If a watch is knocked between beats, its pallet fork may try to cross to the wrong side. A pin on the fork must then touch the balance's safety roller and hold the fork back.

Measure from the fork's axis, and down from its underside:
- Fork: 0.2 mm thick, with a 0.24 mm hole at 2.6 mm. It rocks 7° each way.
- Roller: 1.0 mm diameter, axis at 4.05 mm, from 0.13 to 0.33 mm down. Its notch, a 1.2 mm circle centred 0.93 mm from the roller's axis, faces the fork as the fork crosses.
- With the fork at rest at 7°, the gap to the roller should be 0.02 to 0.08 mm, and a watchmaker must be able to correct it.
- Floor: 0.48 mm down.
- Worst knock: 0.3 N at the tip.

Quantity: 6,000 a year.

The pin has to drop from the fork to the roller's level and then reach forward, so it is one piece of wire with a single right-angle bend. Brass C260 is soft enough to press into the hard fork, and the tip can be bent or filed to correct the gap.

The wire is 0.25 mm thick, 0.01 mm over its hole. The front leg runs 0.23 mm below the fork, level with the middle of the roller's edge and 0.125 mm above the floor. So little height calls for a tight bend, one wire diameter in radius.

The tip is 3.62 mm from the fork's axis. At 7° its near corner stands 0.04 mm from the roller. As the fork crosses, the tip has 0.1 mm to the bottom of the notch.

With 0.3 N on an arm of 1.02 mm, the bending stress is 0.3 × 1.02 ÷ (π × 0.25³/32) = 200 MPa, which drawn brass wire stands.

The part in FreeCAD (millimetres):

```python
"""Guard pin. x counts from the fork's axis toward the balance; z = 0 lies 0.92 above the fork's underside."""

import math

import FreeCAD as App
import Part
from FreeCAD import Vector

FORK_Z = -0.92
FORK_T = 0.2
GUARD_AT = 2.6
GUARD_TIP = 3.62
GUARD_Z = -1.15
GUARD_D = 0.25

top = Vector(GUARD_AT, 0, FORK_Z + FORK_T)
bend_start = Vector(GUARD_AT, 0, GUARD_Z + GUARD_D)
bend_end = Vector(GUARD_AT + GUARD_D, 0, GUARD_Z)
tip = Vector(GUARD_TIP, 0, GUARD_Z)

bend_center = Vector(GUARD_AT + GUARD_D, 0, GUARD_Z + GUARD_D)
offset = GUARD_D * math.sqrt(0.5)
bend_mid = bend_center - Vector(offset, 0, offset)

path = Part.Wire([
    Part.LineSegment(top, bend_start).toShape(),
    Part.Arc(bend_start, bend_mid, bend_end).toShape(),
    Part.LineSegment(bend_end, tip).toShape(),
])

profile = Part.Wire([Part.makeCircle(GUARD_D / 2, top, Vector(0, 0, -1))])

result = path.makePipeShell([profile], True, False)
Part.show(result)
```
